- Carries one end of a tray between two columns; every tray needs two.
- Datum: the tray's underside is z = 0, and x runs from the uprights' face toward the tray.
- Fixing: M5 threads in the uprights at y = ±55, z = -21.
- The tray is held by M4 screws from above at x = 29, y = ±55.
- A plastic liner stands at x = 10, and the ledge passes through a slot in it. Keep the part that shows thin.
- Load per end: 50 N of dishes, plus 180 N down at y = 219 when somebody leans on the tray's side near a corner.
- Visible to guests, wiped daily.
- 40,000 a year.

Somebody leaning on the side is the hard case, since 180 N at y = 219 levers on screws only 110 mm apart. The nearer one gets 180 x (219 + 55) / 110 = 448 N, and about 475 N with its share of the dishes.

A plain angle of 4 mm steel takes it. With the screw 27 mm from the middle of the upright leg, the leg sees 12.8 N m over half its width less a screw hole, 60 mm: 80 MPa. The same 4 mm lets me tap M4 straight into the top, so the tray needs no nuts underneath.

Only the flat top passes the liner, as a bar of 132 x 4 mm. The leg and its screws stay hidden behind. At forty thousand a year it is blanked and bent in press tools, then tumbled to take off the sharp edges, and powder coated black.

The part in CadQuery (millimetres):

```python
"""Tray ledge. z = 0 is the tray's underside, as in the brief, but x runs the other way here: from the tray's middle
toward the uprights, whose face is at x = 216. So the brief's x is 216 less the x used here."""

import cadquery as cq

SIDES = (-1, 1)  # left, right; also front, rear
UPRIGHT_X, UPRIGHT_Y, UPRIGHT = 236, 55, (40, 20)
UPRIGHT_FACE = UPRIGHT_X - UPRIGHT[0] / 2
TRAY_HOLES = [(x, y) for x in (-187, 187) for y in (-55, 55)]
LEDGE_T, LEDGE_W, LEDGE_DROP = 4, 132, 21


def make_tray_ledge():
    t = LEDGE_T
    bend = UPRIGHT_FACE - 2 * t
    back, bottom = bend - 30, -2 * t - 24
    return (
        cq.Workplane("XZ")
        .moveTo(back, 0)
        .lineTo(bend, 0)
        .tangentArcPoint((UPRIGHT_FACE, -2 * t), relative=False)
        .lineTo(UPRIGHT_FACE, bottom)
        .lineTo(UPRIGHT_FACE - t, bottom)
        .lineTo(UPRIGHT_FACE - t, -2 * t)
        .tangentArcPoint((bend, -t), relative=False)
        .lineTo(back, -t)
        .close()
        .extrude(LEDGE_W / 2, both=True)
        .edges("|Z and <X")
        .fillet(6)
        .edges("|X and <Z")
        .fillet(4)
        .faces(">Z")
        .workplane(origin=(0, 0, 0))
        .pushPoints(TRAY_HOLES[2:])
        .hole(4, t)
        .faces(">X")
        .workplane(origin=(0, 0, 0))
        .pushPoints([(side * UPRIGHT_Y, -LEDGE_DROP) for side in SIDES])
        .hole(5.5, t)
    )


result = make_tray_ledge()
```
